This gear turns the tube that bends a robot's wrist. Lengths run forward from the rear face of its teeth. A 72-tooth idler of module 1.5, 16 mm wide, meshes from 0 to 16 mm at a centre distance of 81 mm. Two ball bearings of 35 x 55 x 10 mm carry the gear, with inner rings at 25 to 35 and 51 to 61 mm and a loose spacer between them. The tube's end has a spline of 24 teeth, module 1, from 30 to 64 mm, and must slide as it warms. A coupling 20 mm across reaches in from behind to 11 mm, and another tube's end stands at 68 mm. Peak torque is 35 N m at up to 2,000 rpm, in grease; 400 a year are wanted.

Centre distance and idler fix 36 teeth, 57 mm over the tips. The tooth force is 35 N m / 27 mm = 1,300 N, or 54 MPa on 16 mm of width before the form factor. Case-hardened 16MnCr5 bears that with room, and gives the teeth a hard face.

Gear and journal are one piece, turned, broached, hobbed, hardened and ground. The journal is 35.015 mm, a light press for the inner rings. They stand against a 40 mm shoulder at 25 mm, and a circlip groove at 61 mm holds them in front.

The spline socket runs from 28 to 66 mm, longer than the tube's spline at both ends, so the tube can slide. Behind it the bore opens to 28 mm and clears the coupling by 4 mm all round. The thinnest wall, 3.25 mm, lies between the circlip groove and the socket. The front end stops 2 mm short of the neighbouring tube.

The part in CadQuery (millimetres):

```python
"""B wheel."""

import math
import cadquery as cq

LEAD = 0.5  # lead-in chamfer of seats, spigots and shaft ends
SEAT_TIGHT = 0.015  # m5, under a ball bearing of that bore


def polar(radius, angle):
    return radius * math.cos(math.radians(angle)), radius * math.sin(math.radians(angle))


class Gear:
    def __init__(self, module, teeth, width, backlash=0.12):
        self.module = module
        self.teeth = teeth
        self.width = width
        self.backlash = backlash

    @property
    def radius(self):
        return self.module * self.teeth / 2

    @property
    def tip(self):
        return self.radius + self.module

    @property
    def bore(self):
        """Of the socket that takes it as a spline."""
        return 2 * (self.radius - self.module)


B_BEARING_BORE, B_BEARING_WIDTH = 35, 10  # 6907
CLIP_GROOVE, CLIP_SLOT = 33, 1.5 + 0.1  # DIN 471 on a shaft of 35
WHEEL = Gear(1.5, 36, 16)
WHEEL_X = 158  # where the teeth begin
B_TUBE_X = 188
R_TUBE_X = 226
B_BEARINGS = (183, 209)  # the B wheel runs in two bearings inside the R wheel
B_CLIP_X = B_BEARINGS[1] + B_BEARING_WIDTH
B_SPLINE = Gear(1, 24, 34, 0)  # the socket has no backlash of its own
B_WHEEL_LONG, B_SOCKET_AT = R_TUBE_X - 2 - WHEEL_X, B_TUBE_X - 2 - WHEEL_X


def flank(gear, radius):
    """Half the angle that an involute tooth of 20 degrees fills at that radius."""
    pitch, pressure = gear.radius, math.radians(20)
    there = math.acos(min(pitch * math.cos(pressure) / radius, 1))
    return math.degrees((math.pi * gear.module - gear.backlash) / (4 * pitch) + math.tan(pressure) - pressure - math.tan(there) + there)


def teeth_outline(gear, addendum=1.0, z=0.0):
    """A spur gear with a tooth on +x."""
    root, tip, pitch = gear.radius - 1.25 * gear.module, gear.radius + addendum * gear.module, 360 / gear.teeth
    foot = gear.radius * math.cos(math.radians(20))
    middle = (foot + tip) / 2
    half = flank(gear, foot)
    outline = cq.Workplane("XY", origin=(0, 0, z)).moveTo(*polar(root, -half))
    for k in range(gear.teeth):
        angle = k * pitch
        outline = (
            outline
            .lineTo(*polar(foot, angle - half))
            .threePointArc(polar(middle, angle - flank(gear, middle)), polar(tip, angle - flank(gear, tip)))
            .threePointArc(polar(tip, angle), polar(tip, angle + flank(gear, tip)))
            .threePointArc(polar(middle, angle + flank(gear, middle)), polar(foot, angle + half))
            .lineTo(*polar(root, angle + half))
            .threePointArc(polar(root, angle + pitch / 2), polar(root, angle + pitch - half))
        )
    return outline.close()


tip = WHEEL.tip
shoulder = 40 / 2
shoulder_end = B_BEARINGS[0] - WHEEL_X
journal = (B_BEARING_BORE + SEAT_TIGHT) / 2
clip = B_CLIP_X - WHEEL_X
bore = 28 / 2
socket = B_SPLINE.bore / 2

# the turned blank with its bore and circlip groove
blank = (
    cq.Workplane("XZ")
    .polyline([
        (tip - LEAD, 0),
        (tip, LEAD),
        (tip, WHEEL.width - LEAD),
        (tip - LEAD, WHEEL.width),
        (shoulder, WHEEL.width),
        (shoulder, shoulder_end - LEAD),
        (shoulder - LEAD, shoulder_end),
        (journal, shoulder_end),
        (journal, clip),
        (CLIP_GROOVE / 2, clip),
        (CLIP_GROOVE / 2, clip + CLIP_SLOT),
        (journal, clip + CLIP_SLOT),
        (journal, B_WHEEL_LONG - LEAD),
        (journal - LEAD, B_WHEEL_LONG),
        (socket + LEAD, B_WHEEL_LONG),
        (socket, B_WHEEL_LONG - LEAD),
        (socket, B_SOCKET_AT + LEAD),
        (socket + LEAD, B_SOCKET_AT),
        (bore, B_SOCKET_AT),
        (bore, LEAD),
        (bore + LEAD, 0),
    ])
    .close()
    .revolve(360, (0, 0, 0), (0, 1, 0))
)

# the gaps between the teeth
gaps = (
    cq.Workplane("XY")
    .circle(WHEEL.tip + WHEEL.module)
    .extrude(WHEEL.width)
    .cut(teeth_outline(WHEEL, 1.1).extrude(WHEEL.width))
)

spline_socket = teeth_outline(B_SPLINE, 1.25, B_SOCKET_AT).extrude(B_WHEEL_LONG - B_SOCKET_AT)

result = blank.cut(gaps).cut(spline_socket)
```
